This wall stands behind each compressor wheel of a two-stage air compressor turning at 100,000 rpm. Distances are from the bearing shield's face.

- Shield: 140 mm across, six M5 on a 126 mm circle, two 4 mm dowels on 96 mm, opposite each other and each midway between two screws.
- Volute: its face is at 14 mm, with a 112 mm centring bore and four M5 on 167 mm, two of them in line with the dowels. Its body is about 154 mm across, with a lug round each screw.
- Wheel: its back turns at 16.5 mm, and air leaves its rim outward along your face.
- Shaft hub: 20 mm across.
- At one end a 64 mm thrust disc turns between 2 and 7 mm. Foil rings 1.95 mm thick lie on both sides of it. Each has three tabs, 5.8 mm wide, reaching out to a radius of 37 mm, which must not turn.

Air reaches 155 °C and must not leak out. Use one design for both ends.

The plate is 16 mm thick, so the wheel runs 0.5 mm from its face, which is also the diffuser's rear wall. A raised pilot of 111.88 mm centres the volute. The hub passes through a 20.3 mm bore, leaving 0.15 mm all round as a gap seal.

A room 66 mm across and 9 mm deep takes the thrust disc: 5 + 2 × 1.95 = 8.9 mm, so 0.1 mm of play. Three notches 6 mm wide hold the foils' tabs. They take the drag, centre the rings and let them grow when hot.

The shield's screws lie inside the volute's seal, so their sunk seats leave room for a sealing washer. O-ring grooves 1.6 mm deep, one in each joint face, close the rest. The plate is turned from both sides in 6061. The notches and screw holes are milled, and the dowel holes are drilled and reamed in a jig, as the dowels alone centre the plate on the shield.

The model, in OpenSCAD:

```openscad
// Back plate. Closes the thrust bearing's room, centres the volute and is the diffuser's rear wall.
// Levels along the shaft are from the motor's middle; the bearing shield's face is at 80.

$fn = 96;
FINE = 360;  // facets of the large turned faces
eps = 0.01;

MOTOR_HALF = 70;
MOTOR_D = 140;
SHIELD_T = 10;
BACK_PLATE_T = 16;
THRUST_D = 64;
WHEEL_X = MOTOR_HALF + SHIELD_T + BACK_PLATE_T;
SCROLL_R = 56;
VOLUTE_D = 178;
VOLUTE_X = WHEEL_X - 2;
VOLUTE_RING = 142;
SHIELD_RING = 114;
BONDED_SEAL_T = 1;  // under each shield screw
GROOVE_W = 2.6;  // for O-rings of 2 mm cord
GROOVE_DEPTH = 1.6;
POINT = 0.3;  // length of a twist drill's point, in diameters

CLEARANCE_M5 = 5.5;
HEAD_ROOM_M5 = 10;

SHIELD_HOLES_X = VOLUTE_X - 5.5;
SHIELD_HOLES_D = 126;
VOLUTE_HOLES_D = 167;
SHIELD_X = MOTOR_HALF + SHIELD_T;
THRUST_ROOM_L = 9;
THRUST_ROOM = [
    [THRUST_D / 2 + 1, SHIELD_X],
    [THRUST_D / 2 + 1, SHIELD_X + THRUST_ROOM_L],
    [10.15, SHIELD_X + THRUST_ROOM_L],
    [10.15, WHEEL_X]
];
PLATE_PILOT = [
    [SCROLL_R - 0.06, WHEEL_X],
    [SCROLL_R - 0.06, VOLUTE_X],
    [VOLUTE_D / 2, VOLUTE_X]
];
PLATE_NECK = [
    [VOLUTE_D / 2, SHIELD_X + 5],
    [MOTOR_D / 2, SHIELD_X + 5],
    [MOTOR_D / 2, SHIELD_X]
];
DOWELS_D = 96;
DOWEL_D = 4;
DOWEL_L = 10;
FOIL_TABS = 3;
FOIL_NOTCH_W = 6;
FOIL_NOTCH_R = [28, 37];


module bolt_circle(d, count, start = 0) {
    for (i = [0 : count - 1])
        rotate(start + 360 * i / count)
            translate([d / 2, 0, 0])
                children();
}

// A bore along the axis, between two levels.
module bore(d, from, to) {
    translate([0, 0, from])
        cylinder(d = d, h = to - from);
}

// A blind hole that ends in the drill's point.
module drilled(d, depth) {
    rotate_extrude()
        polygon([[0, -eps], [d / 2, -eps], [d / 2, depth], [0, depth + POINT * d]]);
}

// Face groove for an O-ring of 2 mm cord, squeezed by a fifth.
module ring_groove(inside) {
    rotate_extrude($fn = FINE)
        translate([inside / 2 + 1 - GROOVE_W / 2, -eps])
            square([GROOVE_W, GROOVE_DEPTH + eps]);
}

module foil_notches() {
    translate([0, 0, SHIELD_X + THRUST_ROOM_L])
        mirror([0, 0, 1])
            linear_extrude(THRUST_ROOM_L + eps)
                for (i = [0 : FOIL_TABS - 1])
                    rotate(360 * i / FOIL_TABS)
                        hull()
                            for (r = FOIL_NOTCH_R)
                                translate([r, 0])
                                    circle(d = FOIL_NOTCH_W);
}

// Drawn with the shaft along z.
module plate() {
    difference() {
        rotate_extrude($fn = FINE)
            polygon(concat(THRUST_ROOM, PLATE_PILOT, PLATE_NECK));

        foil_notches();

        translate([0, 0, VOLUTE_X])
            mirror([0, 0, 1])
                ring_groove(VOLUTE_RING);
        translate([0, 0, SHIELD_X])
            ring_groove(SHIELD_RING);

        bolt_circle(SHIELD_HOLES_D, 6) {
            bore(CLEARANCE_M5, SHIELD_X - eps, SHIELD_HOLES_X);
            bore(HEAD_ROOM_M5, SHIELD_HOLES_X - BONDED_SEAL_T, VOLUTE_X + eps);
        }

        bolt_circle(VOLUTE_HOLES_D, 4)
            bore(5, SHIELD_X, WHEEL_X);

        bolt_circle(DOWELS_D, 2, 90)
            translate([0, 0, SHIELD_X])
                drilled(DOWEL_D, DOWEL_L / 2 + 1);
    }
}

// The shaft lies along x.
rotate([90, 0, 90])
    plate();
```
